A benchtop vacuum chamber for degassing resin needs its upright wall. Heights run from the bench.

- Holds a pail 180 mm across and 200 mm high.
- Carries 1 bar from outside.
- A steel disc, 212.5 mm across and 6 mm thick, closes the lower end. The atmosphere pushes it upwards with about 3.4 kN.
- A loose lid presses a flat rubber ring, 198 to 238 mm in diameter, onto the top edge with 3.6 kN. The lid's spigot reaches 4 mm below the rubber, tapering from 198 to 194 mm. The rubber must cover the whole edge wherever the lid slides.
- A pump fitting with an R3/8 taper stud enters radially at 220 mm.
- Total height up to 280 mm.
- Resin vapour inside; wiped with isopropanol.
- 500 a year, with no press for drawing and little welding time.

The wall needs a sealing edge, a thread and a seat for the disc, and stock pipe gives all three without a seam. I take 219 × 6 mm steel pipe, 250 mm long, sawn and turned at both ends, then epoxy coated. Pressure alone causes only 0.1 × 219 / 12 = 1.8 MPa.

The top edge is faced, and a 15° lead-in opens the mouth to 209 mm. The lid can then slide (209 − 198) / 2 = 5.5 mm, which keeps the 219 mm edge under the rubber. Both corners are rounded by 1 mm so that they don't cut it.

At the foot, a recess 213 mm across and 7 mm deep leaves a 3 mm ledge. The disc pushes against this ledge, so the weld mainly seals. The disc also stays 1 mm clear of the bench.

The port is tapped Rp3/8 straight into the wall, which holds about four turns. Nothing fits on the raw bore, so the pipe's tolerance hardly matters.

The part in OpenSCAD (millimetres):

```openscad
// Shell.

$fn = 240;
eps = 0.01;

R38 = 16.662;
SHELL_D = 219;
SHELL_H = 250;
RIM_R = 1;
WALL = 6;
BORE_D = SHELL_D - 2 * WALL;
MOUTH_D = 209;  // turned lead-in, which runs out in the pipe's raw bore
MOUTH_ANGLE = 30;
BOTTOM_SEAT_D = 213;  // leaves a ledge in a raw bore of up to 211
BOTTOM_SEAT_H = 7;
PORT_Z = 220;

// Height of a drill's point or of a cone.
function point(d, angle = 140) = d / 2 / tan(angle / 2);

// Points of a rim's rounding about the centre c, from angle a to angle b.
function rim(c, a, b, steps = 8) =
    [for (i = [0:steps]) c + RIM_R * [cos(a + (b - a) * i / steps), sin(a + (b - a) * i / steps)]];

module wall_profile() {
    outer_x = SHELL_D / 2 - RIM_R;
    mouth_x = MOUTH_D / 2 + RIM_R * tan((90 - MOUTH_ANGLE / 2) / 2);
    polygon(concat(
        [[BOTTOM_SEAT_D / 2, 0]],
        rim([outer_x, RIM_R], -90, 0),
        rim([outer_x, SHELL_H - RIM_R], 0, 90),
        rim([mouth_x, SHELL_H - RIM_R], 90, 180 - MOUTH_ANGLE / 2),
        [
            [BORE_D / 2, SHELL_H - point(MOUTH_D - BORE_D, MOUTH_ANGLE)],
            [BORE_D / 2, BOTTOM_SEAT_H],
            [BOTTOM_SEAT_D / 2, BOTTOM_SEAT_H]
        ]
    ));
}

difference() {
    rotate_extrude() wall_profile();
    translate([0, -SHELL_D / 2 - eps, PORT_Z])
        rotate([-90, 0, 0])
            cylinder(h = 2 * WALL + eps, r = R38 / 2);  // Rp3/8, ISO 7-1
}
```
